- 100,000 a year, for the leg drive of a dancing figure. The shaft takes torque from one gear and passes it to a crank at each end, half a turn apart.
- Datum: mid-length, on the axis.
- Bearings: two plain acetal bores of 2.1 mm, each from 6.2 to 8.45 mm out.
- Gear: PA6, bore 2.38 mm, gripping from 3.6 to 6.0 mm behind the datum. It is pushed on from the rear and must stop there.
- Cranks: acetal, pushed on from both ends, inner faces 8.6 mm out. Their blind bores are 1.98 mm across and 3.1 deep, with a flat 0.6 mm from the axis that begins 0.7 mm in.
- Speed 120 rpm; torque 8 mN m running, up to 42 when a foot is pushed.
- The same push puts 42 N across a crank, 10.7 mm out.
- Dry rooms, silicone grease.

The side load decides the material. 42 N acts 3.4 mm outside the bearing's middle and bends the shaft with 143 N mm. In a 2 mm round that is 182 MPa, too much for plastic but easy for cold-worked mild steel.

At this volume the shaft is headed from C10C wire, which makes the collar by upsetting and wastes almost nothing. The shaft is 23.4 mm long, so each end meets the floor of its crank's bore.

The collar, 3.4 mm across and 0.6 thick, ends 3.6 mm behind the middle and stops the gear. The gear's seat is 2.4 mm across, larger than the shaft, so the gear slides freely over the rear end and grips only at the last. It is knurled to carry the torque, as the bore is only 0.02 mm tight.

A flat 0.4 mm deep and 2.6 long is formed on each end. The two face opposite ways, which sets the cranks half a turn apart without a gauge. Both ends are chamfered 0.3 mm.

The part in FreeCAD (millimetres):

```python
"""Crankshaft."""

import FreeCAD as App
import Part
from FreeCAD import Vector

LEAD_IN = 0.3
SIDES = (1, -1)
END_PLAY = 0.15
CRANK_T = 4
CRANK_FLOOR = 0.9
SHAFT_D = 2
FLAT_DEPTH = 0.4
FLAT_L = 2.6
GEAR_SEAT_D, SHAFT_COLLAR_D, SHAFT_COLLAR_T = 2.4, 3.4, 0.6
OUTPUT_Y = 5
OUTPUT_WEB = 1
OUTPUT_HUB_L = 1.4
BOX_Y = 8.45
CRANK_Y = BOX_Y + END_PLAY
SHAFT_L = 2 * (CRANK_Y + CRANK_T - CRANK_FLOOR)


def shaft_profile():
    """Radius and height along the crankshaft: front end, collar, the gear's seat, rear end."""
    r, end, hub = SHAFT_D / 2, SHAFT_L / 2, OUTPUT_Y - OUTPUT_HUB_L
    seat, seat_end = GEAR_SEAT_D / 2, OUTPUT_Y + OUTPUT_WEB
    return [(0, -end), (r - LEAD_IN, -end), (r, LEAD_IN - end), (r, hub - SHAFT_COLLAR_T), (SHAFT_COLLAR_D / 2, hub - SHAFT_COLLAR_T), (SHAFT_COLLAR_D / 2, hub),
            (seat, hub), (seat, seat_end - LEAD_IN), (r, seat_end), (r, end - LEAD_IN), (r - LEAD_IN, end), (0, end)]


def make_crankshaft():
    """The flats on its ends face opposite ways and set the cranks half a turn apart. The gear's seat is knurled, and drawn plain"""
    points = [Vector(r, 0, z) for r, z in shaft_profile()]
    profile = Part.Face(Part.makePolygon(points + points[:1]))
    shaft = profile.revolve(Vector(0, 0, 0), Vector(0, 0, 1), 360)
    for side in SIDES:
        corner = Vector(-side * (SHAFT_D - FLAT_DEPTH) - SHAFT_D / 2, -SHAFT_D / 2, side * SHAFT_L / 2 - FLAT_L)
        shaft = shaft.cut(Part.makeBox(SHAFT_D, SHAFT_D, 2 * FLAT_L, corner))
    return shaft


result = make_crankshaft()
Part.show(result)
```
